Three drives in each robot couple a 60 mm servo to a size 17 strain-wave gear, and this part joins the two on one axis; 450 a year. Taking the motor's face as z 0, the motor has a 50 mm pilot 3 mm high and four M5 screws on a 70 mm circle at 45 degrees. The gear's 79 mm flange must lie at z 24, with a 48 mm spigot reaching 6 mm back toward the motor and six M4 holes on a 71 mm circle from 0 degrees, whose screws run on into a plate beyond. The gear's input hub, 24 mm across, turns on the motor's shaft in between. Its far end widens to the wave generator, 37.9 mm across, which is fixed on the shaft first and passes through this part as the motor goes on. Motor torque is 0.64 N m and motor mass 0.85 kg; the surroundings are dry plant air.

Concentric pilots decide how well the gear runs, so the adapter is a turned ring of 6061 tube, 82 mm across and 24 long, then drilled, tapped and anodised.

At the motor's end a 50 mm bore, 4 mm deep, takes the pilot. At the gear's end a 48 mm bore, 7 mm deep, takes the spigot. Each is 1 mm deeper than what enters it, so the flat faces meet first. Between them a 40 mm bore leaves 8 mm round the turning hub, and 1 mm round the wave generator as it passes through.

The two screw circles nearly coincide, so their angles must keep them apart. The closest holes are 9.2 mm from centre to centre, which leaves about 3 mm between an M4 counterbore and an M5 thread.

The gear's screws go in first, from the motor's side, with their heads sunk 7 mm. The motor then goes on and is held by blind M5 threads. Its 60 mm square half covers four of the heads and shuts out their key; the two at 0 and 180 degrees stay open beside it.

The part in build123d (millimetres):

```python
"""Motor adapter."""

import math
from functools import cache
from build123d import *

LEAD_IN = 0.5
PITCH = {3: 0.5, 4: 0.7, 5: 0.8, 6: 1}
CLEARANCE = {3: 3.4, 4: 4.5, 5: 5.5, 6: 6.6}
COUNTERBORE = {3: 6, 4: 7.5, 5: 9.5, 6: 10.5}
ADAPTER_T = 24
MOTOR_PILOT = 50


def polar(r, angle):
    return r * math.cos(math.radians(angle)), r * math.sin(math.radians(angle))


def circle_of(d, count, start=0):
    return [polar(d / 2, start + 360 / count * k) for k in range(count)]


def up(points, z):
    return [Location((x, y, z), (180, 0, 0)) for x, y in points]


MOTOR_SCREWS = circle_of(70, 4, 45)  # 60 mm servo flange
GEAR_SCREWS = circle_of(71, 6)


def section(*corners):
    """Half section of a turned piece from (diameter, z) or (diameter, z, chamfer)."""
    spots, points = [Vector(c[0] / 2, c[1]) for c in corners], []
    for k, corner in enumerate(corners):
        beside = (spots[k - 1], spots[(k + 1) % len(spots)])
        points += [spots[k] + (other - spots[k]).normalized() * corner[2] for other in beside] if any(corner[2:]) else [spots[k]]
    with BuildSketch(Plane.XZ) as sketch:
        Polygon(*points, align=None)
    return sketch.sketch


@cache
def cutter(*steps):
    with BuildPart() as tool:
        revolve(section((0, steps[0][1]), *steps, (0, steps[-1][1])), Axis.Z)
    return tool.part


def sink(sites, *steps):
    tool = cutter(*steps)
    with Locations(*sites):
        add(tool, mode=Mode.SUBTRACT)


def tapped(sites, m, engaged):
    """A blind thread for so much screw; the tap drill runs on past it."""
    thread = math.ceil(2 * (engaged + 1.6 * PITCH[m])) / 2
    sink(sites, (m, 0.2), (m, -thread), (m - PITCH[m], -thread), (m - PITCH[m], -thread - 2 * PITCH[m]))


def counterbored(sites, m, sunk, depth):
    sink(sites, (COUNTERBORE[m], 0), (COUNTERBORE[m], -sunk), (CLEARANCE[m], -sunk), (CLEARANCE[m], -depth))


with BuildPart() as adapter:
    revolve(section((MOTOR_PILOT, 0, LEAD_IN), (82, 0, LEAD_IN), (82, ADAPTER_T, LEAD_IN), (48, ADAPTER_T, LEAD_IN), (48, ADAPTER_T - 7), (40, ADAPTER_T - 7), (40, 4), (MOTOR_PILOT, 4)), Axis.Z)
    counterbored(up(GEAR_SCREWS, 0), 4, 7, ADAPTER_T)
    tapped(up(MOTOR_SCREWS, 0), 5, 8)

result = adapter.part
```
